Where an oven door's hinge passes through the 1 mm inner panel, this part backs up the thin sheet and finishes the opening. With the hinge axis as datum, x outboard and y up, a 7 mm thick arm swings through an 8.6 mm slot in the panel from y −11 to 43, centred on x = 0. The hinge behind has M4 threads at (−8, 3) and (7, 84). The panel ends at x = 18 and y = −11, and the door gasket presses on it inboard: its edge is at x = −6 above y = 75, then curves away inboard on a 51 mm radius. Each hinge carries half of an 18 kg door; heat, grease and scouring are normal, and two per door make 6,000 a year.

Two screw heads alone would bear on small spots of 1 mm enamelled sheet. A flat plate under both heads spreads their grip over the panel and clamps it to the hinge.

I cut it by laser from 1 mm stainless 430 and tumble it to take off the burrs. It stays bright without a coating that scouring could wear through.

The slot matches the panel's, 8.6 mm wide and open at the bottom, so the arm has 0.8 mm each side. Beside the lower screw it has only 0.5 mm: an M4 pan head is 8 mm across and reaches 0.3 mm over the slot's edge. The plate is 32 mm wide at the foot, where it surrounds the slot, and only 18 mm wide above y = 52. That cutaway, with a slanting edge down to y = 22, keeps it at least 4 mm from the gasket, which needs a flat panel to seal on. It ends at y = 102, beyond the upper screw. Holes are 4.5 mm and corners are rounded to 1.5 mm.

The model, in CadQuery:

```python
"""Hinge cover."""

import cadquery as cq

T = 1  # sheet thickness
CLEAR = 4.5
CLAW_SLOT, SLOT_W, COVER_HOLES = 40, 8.6, [(-8, 3), (7, 84)]

result = (
    cq.Workplane("XY")
    .polyline([(16, -11), (16, 102), (-2, 102), (-2, 52), (-16, 22), (-16, -11)])
    .close()
    .extrude(T / 2, both=True)
    .faces(">Z")
    .workplane(origin=(0, 0, 0))
    .center(0, -11)
    .rect(SLOT_W, 2 * (CLAW_SLOT + 3 + 11))
    .cutThruAll()
    .edges("|Z")
    .fillet(1.5)
    .faces(">Z")
    .workplane(origin=(0, 0, 0))
    .pushPoints(COVER_HOLES)
    .hole(CLEAR)
)
```
